Four small diaphragm pumps and a flow meter hang as one set under a drone's nose. This part carries them and is itself hung on rubber. Datum: middle of the pump row; x forward, y left (mm).

- Pumps, 36 round at the plate and 38 square from 50 below it, at y ±21 and ±63: each has two M3 threads, 8 deep, at x ±12.
- Flow meter: two M3 threads, 8 deep, at x 34, y ±42.
- Rubber buffers above, 15 across: M4 at x 8 and 55, y ±42, screwed from below.
- M3 x 8 screws are used for pumps and meter.
- Hung mass about 1.2 kg, with a 3 g landing.
- Room: x −25 to 75, y ±80.
- Spray leaks and wash water.
- 10,000 a year.

All the fixings lie in one plane, so a flat plate is enough, blanked and pierced in one stroke. That also holds the fourteen hole positions true to each other better than separate drilling. It is 5052-H32, which resists wet chemicals well, and it is painted.

At 2 mm thick the plate leaves 6 mm of each M3 x 8 screw in threads that are 8 mm deep. Strength is not the limit. An outer pump of 0.23 kg at 3 g pulls with 7 N, 21 mm outside the buffers; on the 71 mm of plate left between the holes there, that is about 3 MPa.

The outline is 83 by 144 mm with 8 mm corners. It keeps every hole centre at least 7 mm from an edge, so the blank does not tear or bulge. Holes are 3.4 mm for M3 and 4.5 mm for M4, all wider than the sheet is thick, which the punches need.

The model, in build123d:

```python
"""Pump plate. x runs from the drone's origin, 117 behind the pump row; the pumps hang from the face at z = 0."""

import math
from build123d import *

BOTH = (1, -1)
PUMP_X = 117
PUMP_YS = (-63, -21, 21, 63)
PUMP_PLATE_T = 2
METER_X = 151
METER_POST = 42
PUMP_BOLT = 12
BUFFERS = [(x, s * y) for x, y in ((125, 42), (172, 42)) for s in BOTH]


def outline(corners, z=0.0, inset=0.0):
    """A face from anticlockwise corners (x, y, radius), drawn in by inset: one figure, or one for the side after each corner."""
    count = len(corners)
    insets = inset if isinstance(inset, list) else [inset] * count
    ways = [(Vector(b[:2]) - Vector(a[:2])).normalized() for a, b in zip(corners, corners[1:] + corners[:1])]
    turns = []
    for k, (x, y, radius) in enumerate(corners):
        a, b = ways[k - 1], ways[k]
        sine = a.cross(b).Z
        tip = Vector(x, y, z) + (b * insets[k - 1] - a * insets[k]) / sine
        half = abs(math.atan2(sine, a.dot(b))) / 2
        radius = radius and max(radius - math.copysign(1, sine) * min(insets[k - 1], insets[k]), 0.4)
        reach = radius * math.tan(half)
        turns.append((tip - a * reach, tip + (b - a).normalized() * (radius / math.cos(half) - radius), tip + b * reach) if radius else (tip,))
    edges = []
    for turn, following in zip(turns, turns[1:] + turns[:1]):
        if len(turn) == 3:
            edges.append(Edge.make_three_point_arc(*turn))
        edges.append(Edge.make_line(turn[-1], following[0]))
    return Face(Wire(edges))


def oblong(x0, x1, y0, y1, radius=0.0):
    return [(x0, y0, radius), (x1, y0, radius), (x1, y1, radius), (x0, y1, radius)]


PUMP_PLATE_PLAN = oblong(PUMP_X - 19, BUFFERS[2][0] + 9, PUMP_YS[0] - 9, PUMP_YS[-1] + 9, 8)
PUMP_SCREWS = [*[(PUMP_X + s * PUMP_BOLT, y) for y in PUMP_YS for s in BOTH], *[(METER_X, s * METER_POST) for s in BOTH]]
PUMP_PLATE_HOLES = [*[(x, y, 4.5) for x, y in BUFFERS], *[(x, y, 3.4) for x, y in PUMP_SCREWS]]

with BuildPart() as plate:
    extrude(outline(PUMP_PLATE_PLAN), PUMP_PLATE_T)
    for x, y, d in PUMP_PLATE_HOLES:
        with Locations((x, y)):
            Hole(d / 2)

result = plate.part
```
